- Backs a rubber bump stop inside the channel rail of a robot's sprung leg.
- Channel: 7.6 mm wide inside, with a 2 mm floor. Datum: the floor and the rubber's back end.
- Rubber: 7 mm wide and 2 mm high. It pushes along the channel.
- The floor has an M2 thread 3.25 mm behind the datum.
- At full stroke the leg's tube slides over this part, 2.7 mm above the floor, and must not touch it.
- Load: about 150 N along the channel in a hard landing, when 0.6 kg arrives at 0.8 m/s and stops within 2.5 mm.
- The rail's back must stay smooth and free.
- Dry, with shocks; 2 needed a year.

Height is the tight dimension. The block must cover 2 mm of rubber and stay under a tube at 2.7 mm. At 2.4 mm thick it does both, with 0.3 mm to spare.

A screw head can't stand above that, so one countersunk M2 screw goes down into the floor's thread. In shear it sees 150 N over about 2.07 mm², or 72 MPa, before any friction is counted.

One screw alone would let the block turn. The channel's walls prevent it: the block is 7.4 mm wide, 0.1 mm clear on each side. It is 9 mm long, so the walls have a length to act on.

The countersink is 4.5 mm across and leaves only 1 mm of metal toward the rubber. I therefore choose 7075-T6, the stronger aluminium. The outline and hole are milled from the top of a bar, and the block is then cut to thickness.

The model, in build123d:

```python
"""Stop block. Backs the bump stop. A screw holds it on the rail's floor, and the rail's walls keep it square.

x rises from the channel's floor. z runs along the channel and starts at the leg's hip axis:
the rubber's back end is at z = -157, and the block reaches from there to z = -166.
"""

import math
from build123d import *

STROKE = 30
CLEAR = {2: 2.2, 2.5: 2.7, 3: 3.4, 4: 4.5, 5: 5.5, 6: 6.6, 8: 9}
CSK = 2.24                                 # ISO 10642 head, in diameters
CARRIAGE_SCREWS = (-103, -111)
CARRIAGE_L = 22
CARRIAGE_Z = sum(CARRIAGE_SCREWS) / 2
RAIL_TOP = -94
RAIL_L = 95
RAIL_HOLE_PITCH, RAIL_HOLE_COUNT = 12.5, 8
RAIL_HOLES = [RAIL_TOP - RAIL_L / 2 + RAIL_HOLE_PITCH * ((RAIL_HOLE_COUNT - 1) / 2 - k) for k in range(RAIL_HOLE_COUNT)]
BUMP_L = 9
BUMP_Z = CARRIAGE_Z - CARRIAGE_L / 2 - STROKE
STOP_L, STOP_W, STOP_T, STOP_SCREW_Z = 9, 7.4, 2.4, RAIL_HOLES[-3]   # the block behind the bump stop
X = Vector(1, 0, 0)
BASE = (Align.CENTER, Align.CENTER, Align.MIN)


def block(x, y, z, mode=Mode.ADD):
    """A box between two values on each axis."""
    with Locations((min(x), min(y), min(z))):
        Box(abs(x[1] - x[0]), abs(y[1] - y[0]), abs(z[1] - z[0]), align=Align.MIN, mode=mode)


def both(width):
    return -width / 2, width / 2


def boss(at, along, d, length, mode=Mode.ADD):
    with Locations(Plane(at, z_dir=along)):
        Cylinder(d / 2, length, align=BASE, mode=mode)


def hole(at, along, d, depth):
    boss(at, along, d, depth, Mode.SUBTRACT)


def sink(at, along, d, angle=90):
    """A countersink, a lead-in or a drill's point, d across at its mouth."""
    with Locations(Plane(at, z_dir=along)):
        Cone(d / 2, 0, d / 2 / math.tan(math.radians(angle / 2)), align=BASE, mode=Mode.SUBTRACT)


with BuildPart() as stop:
    block((0, STOP_T), both(STOP_W), (BUMP_Z - BUMP_L - STOP_L, BUMP_Z - BUMP_L))
    hole((0, 0, STOP_SCREW_Z), X, CLEAR[2], STOP_T)
    sink((STOP_T, 0, STOP_SCREW_Z), -X, CSK * 2)

result = stop.part
```
